Between the copper and the iron of a 220 V servo motor, each stator slot needs insulation.

Datum: motor axis, with the slot's centre line along y; lengths from the middle of the stack.
- The stack is 50 mm long and has twelve slots between teeth 5.6 mm wide with parallel flanks. The slot runs from the tooth tips' undersides, 22.1 mm out along each tooth, to a floor at y = 34.3. Corners have 0.5 mm radius.
- The opening to the bore is 2.8 mm wide. A 2.3 mm winding needle works through it, so it must stay clear.
- On each end of the stack lies a 1.1 mm insulating plate with the same slot shape. It has no other location than this piece.
- Winding temperature about 100 °C.
- 720,000 a year.

Every tenth of a millimetre here is lost to copper, so I use film, not a moulding: 0.25 mm polyester, cut on a steel-rule die and creased hot to the slot's shape.

It follows the floor, both flanks and the undersides of the tooth tips. Its two lips stop 1.5 mm from the centre line, 0.1 mm back from the edges of the opening, so the needle cannot catch them.

The length is 53 mm. That leaves a 1.5 mm cuff at each end, which passes through the 1.1 mm end plate and stands 0.4 mm above it. The cuffs thus locate the plates, and no straight gap is left between wire and iron at the joint.

The part in CadQuery (millimetres):

```python
"""Slot liner. Film folded to the slot, about the middle of the stack. Its lips cover the tooth tips up to the opening."""

import math
import cadquery as cq

STACK_L = 50
PUNCH_R = 0.25
TEETH = 12
STATOR_BORE = 42
TOOTH_W, TOOTH_ROOT, TOOTH_END = 5.6, 22.1, 34
SLOT_FLOOR, SLOT_OPENING, SLOT_R = 34.3, 2.8, 0.5
LINER_T, LINER_CUFF = 0.25, 1.5


def polar(r, angle):
    return r * math.cos(math.radians(angle)), r * math.sin(math.radians(angle))


def turned(point, angle):
    return polar(math.hypot(*point), math.degrees(math.atan2(point[1], point[0])) + angle)


def slot_side():
    """One side of the slot that lies along +y: from its opening, under the tooth's tip, along the flank and round to the floor."""
    sin, cos = math.sin(math.pi / TEETH), math.cos(math.pi / TEETH)
    on_tooth = [(-(TOOTH_ROOT * sin - SLOT_OPENING / 2) / cos, TOOTH_ROOT), (-TOOTH_W / 2, TOOTH_ROOT), (-TOOTH_W / 2, TOOTH_END), (-(SLOT_FLOOR - TOOTH_END * cos) / sin, TOOTH_END)]
    return [turned(point, -180 / TEETH) for point in on_tooth]


def slot_body(length):
    side = [(SLOT_OPENING / 2, STATOR_BORE / 2 - 1), *slot_side()]
    return (
        cq.Workplane("XY", origin=(0, 0, -length / 2))
        .polyline(side + [(-x, y) for x, y in side[::-1]])
        .close()
        .extrude(length)
        .edges("|Z")
        .filter(lambda e: abs(e.Center().x) > SLOT_OPENING / 2 + 0.01)
        .fillet(SLOT_R)
        .edges("|Z")
        .filter(lambda e: abs(e.Center().x) < SLOT_OPENING / 2 + 0.01 and e.Center().y > STATOR_BORE / 2)
        .fillet(PUNCH_R)
    )


LINER_L, LINER_LIP = STACK_L + 2 * LINER_CUFF, 0.1

opening = cq.Workplane("XY", origin=(0, STATOR_BORE / 2 - 2, 0)).box(
    SLOT_OPENING + 2 * LINER_LIP, 5, LINER_L + 2, centered=(True, False, True)
)

result = slot_body(LINER_L).faces("<Z or >Z").shell(-LINER_T).cut(opening)
```
